Design the rotating top of an outrunner motor that drives a lifting propeller. Heights are from the propeller hub's seat, downward.

The hub takes four M3 screws on a 17 mm square. A 12 mm shaft, 0.045 mm over size where it enters this part, has a 16 mm head that rests on the seat and takes the lift, 137 N. A steel magnet ring, 89 mm outside, 85.6 inside and 150 g, hangs with its top edge 4 mm down. The windings, 81 mm across, also end 4 mm down and need cooling air. The fixed base inside them reaches up to 8.5 mm down. In its middle a wave spring on the upper bearing's inner ring needs a face 10.8 mm down, at most 15.6 mm across.

Torque peaks at 5.2 N m, at 3,840 rpm. Air is -20 to +50 °C. We need 400 a year.

Shaft bore and magnet seat must run true to each other, so both are turned in one chucking, from 7075-T6. That alloy keeps the thin roof strong.

The ring shrinks onto a 3 mm spigot made 0.07 mm over size. Cooling from 20 to -20 °C, aluminium shrinks more than steel by 11.6e-6 x 40 x 85.6 = 0.04 mm, so 0.03 mm of grip remains. Between two walls this thin that presses with only about 0.8 MPa, and at a friction of 0.15 the 807 mm² of the spigot carry 0.8 x 807 x 0.15 x 0.0428 = 4.1 N m, less than the peak torque. So the ring goes on with retaining compound, which at only 5 MPa in shear adds 5 x 807 x 0.0428 = 173 N m. The twelve cooling slots are sawn in the rim above the spigot, which stays a closed ring.

The roof's underside lies 2.5 mm down, 1.5 mm clear of the windings. Six windows let air through, between spokes 8 mm wide. At a radius of 30 mm the peak torque loads each spoke with only 5.2/0.03/6 = 29 N.

The centre is a 7 mm thick boss, threaded for the hub screws. A sleeve 15.6 mm across runs on down to the wave spring and lengthens the shaft's press seat to about 10 mm.

The model, in FreeCAD:

```python
"""Bell. Z is up, and the hub's seat is at z = 55. Balanced to G 6.3 with its shaft and magnet ring on, by resin inside the rim."""

import FreeCAD as App
import Part
from FreeCAD import Vector

MOTOR_D, RING_WALL, RING_Z = 89, 1.7, (26, 51)
STATOR_D = 81
BEARING = (12, 24, 6)
BEARING_Z = (21, 37.5)
WAVE_GAP = 0.7
BELL_RIM_Z, BELL_TOP, BELL_FACE_D, BELL_ROOF = 54, 55, 40, 52.5
BELL_SPIGOT, BELL_SHRINK = 3, 0.07  # the magnet ring is shrunk on an unbroken spigot, and is still 0.03 tight at -20 C
BELL_SLOTS, BELL_SAW, BELL_WINDOWS = 12, (50, 20, 1.6), 6  # the slots' saw: its place, diameter and width
HUB_SCREWS = [(x, y) for x in (8.5, -8.5) for y in (8.5, -8.5)]
DOWN = Vector(0, 0, -1)
ORIGIN, AXIS_Z = Vector(0, 0, 0), Vector(0, 0, 1)


def bore(points, way, d, depth):
    """Flat-bottomed holes that start at the points and run along way."""
    return [Part.makeCylinder(d / 2, depth, p, way) for p in points]


def turned(profile):
    """Revolves corners (radius, z) about Z."""
    points = [Vector(r, 0, z) for r, z in profile]
    return Part.Face(Part.makePolygon(points + points[:1])).revolve(ORIGIN, AXIS_Z, 360)


def at_z(points, z):
    return [Vector(x, y, z) for x, y in points]


def ring(outer_r, inner_r, z, height):
    base = Vector(0, 0, z)
    return Part.makeCylinder(outer_r, height, base).cut(Part.makeCylinder(inner_r, height, base))


def polar(shape, count):
    """Copies of the shape, evenly spaced about Z."""
    return [shape.rotated(ORIGIN, AXIS_Z, i * 360 / count) for i in range(count)]


CIRCLIP_Z = BEARING_Z[1] + BEARING[2]
BELL_FOOT = CIRCLIP_Z + WAVE_GAP
BELL_SPIGOT_R = (MOTOR_D + BELL_SHRINK) / 2 - RING_WALL
BELL = [(BEARING[0] / 2, BELL_FOOT), (7.8, BELL_FOOT), (7.8, RING_Z[1] - BELL_SPIGOT), (BELL_SPIGOT_R - 0.3, RING_Z[1] - BELL_SPIGOT),
        (BELL_SPIGOT_R, RING_Z[1] - BELL_SPIGOT + 0.3),
        (BELL_SPIGOT_R, RING_Z[1]), (MOTOR_D / 2, RING_Z[1]), (MOTOR_D / 2, BELL_RIM_Z - 0.5), (MOTOR_D / 2 - 0.5, BELL_RIM_Z), (BELL_FACE_D / 2 + 4, BELL_TOP - 0.4),
        (BELL_FACE_D / 2, BELL_TOP),
        (BEARING[0] / 2 + 0.5, BELL_TOP), (BEARING[0] / 2, BELL_TOP - 0.5)]

bell = turned(BELL)

# room for the windings
bell = bell.cut(ring(STATOR_D / 2 + 0.5, 16, BELL_ROOF - 10, 10))

# cooling slots under the rim
saw = Part.makeCylinder(BELL_SAW[1] / 2, BELL_SAW[2], Vector(BELL_SAW[0], 0, BELL_ROOF - BELL_SAW[2]))
bell = bell.cut(polar(saw, BELL_SLOTS))

spoke = Part.makeBox(30, 8, 10, Vector(30 - 15, -4, BELL_ROOF))
windows = ring(38, 23, BELL_ROOF, 10).cut(polar(spoke, BELL_WINDOWS))
bell = bell.cut([w.makeFillet(3.5, [e for e in w.Edges if e.BoundBox.ZLength > 9]) for w in windows.Solids])

bell = bell.cut(bore(at_z(HUB_SCREWS, BELL_TOP), DOWN, 3, 10))

result = bell.removeSplitter()
Part.show(result)
```
